Each wheel of a field robot turns in its own pair of ball bearings, so that the gear motor behind carries no weight. Design what holds the bearings.

- Datum: the outer face of the motor drum's end wall. Distances count outward along the axle.
- The drum has a round recess, 66 mm across and 2 mm deep, in line with the motor shaft.
- Three M4 screws on a 58 mm circle hold the part to the drum, heads outward.
- Bearings: two of 15 × 28 × 7 mm, with a 7.8 mm spacer between their inner rings.
- The wheel hub's collar, 19 mm across, presses on the outer bearing's inner ring at 22 mm. Its flange turns at 24.8 mm.
- Wheel load at 34 mm: 43 N upward, with 21 N sideways at the ground, 102.5 mm below the axle.
- Wet soil; 40 a year.

What matters is that the bearings line up with the motor shaft. I therefore turn the part from 6061 and cut the flange's rim, its face and the bearing seat in one chucking. The rim is 65.98 mm across and fits the drum's recess.

The seat is 27.99 mm, a light press fit, and 22 mm deep. The bearings and spacer take 21.8 mm, so 0.2 mm stays free and the drum never pinches the outer rings. At the far end a 25 mm bore leaves a 1.5 mm ledge for the outer ring and lets the hub's collar through.

With bearing centres 14.8 mm apart, the inner one sees (43 × 15.5 + 21 × 102.5)/14.8 = 190 N and the outer about 233 N. A 34 mm barrel leaves a 3 mm wall, ample for that. Its length of 24 mm clears the turning hub by 0.8 mm. The 4 mm flange is drilled in a jig, then the part is anodised with the seat and the rim masked: a film of 10 µm would narrow the seat by about 0.01 mm and so double its press on the bearings.

The part in build123d (millimetres):

```python
"""Bearing housing. Its flange is the pilot that centres it in the drum, and so on the motor."""

import math
from build123d import *

CLEAR = {2.5: 2.9, 3: 3.4, 4: 4.5, 5: 5.5}
PRESS, SLIP = 0.01, 0.02  # interference of the bearings' outer rings; play of the shafts and pilots
BEARING_D = 28
HOUSING_D, HOUSING_L, HOUSING_BORE, SEAT_L, HOUSING_FLANGE_D, HOUSING_FLANGE, HOUSING_PCD = 34, 24, 25, 22, 66, 4, 58
SEAT_D = BEARING_D - PRESS
BREAK = 0.5  # lead-in chamfer on turned pieces


def boss(point, way, d, length, mode=Mode.ADD):
    with Locations(Plane(point, z_dir=way)):
        Cylinder(d / 2, length, align=(Align.CENTER, Align.CENTER, Align.MIN), mode=mode)


def bore(point, way, d, length):
    boss(point, way, d, length, Mode.SUBTRACT)


def outline(points, plane=Plane.XZ):
    with BuildSketch(plane) as sketch:
        Polygon(*points, align=None)
    return sketch.sketch


def circle_of(pcd, count, start):
    return [(pcd / 2 * math.cos(a), pcd / 2 * math.sin(a)) for a in (math.radians(start + 360 * k / count) for k in range(count))]


UP = (0, 0, 1)
FLANGE_HOLES = circle_of(HOUSING_PCD, 3, 90)  # for the three M4 screws

b, seat, r, pilot = HOUSING_BORE / 2, SEAT_D / 2, HOUSING_D / 2, (HOUSING_FLANGE_D - SLIP) / 2
with BuildPart() as part:
    revolve(outline([(seat + BREAK, 0), (pilot - BREAK, 0), (pilot, BREAK), (pilot, HOUSING_FLANGE), (r, HOUSING_FLANGE), (r, HOUSING_L - BREAK), (r - BREAK, HOUSING_L),
                     (b, HOUSING_L), (b, SEAT_L), (seat, SEAT_L), (seat, BREAK)]), Axis.Z)
    for p in FLANGE_HOLES:
        bore((*p, 0), UP, CLEAR[4], HOUSING_FLANGE)

result = part.part
```
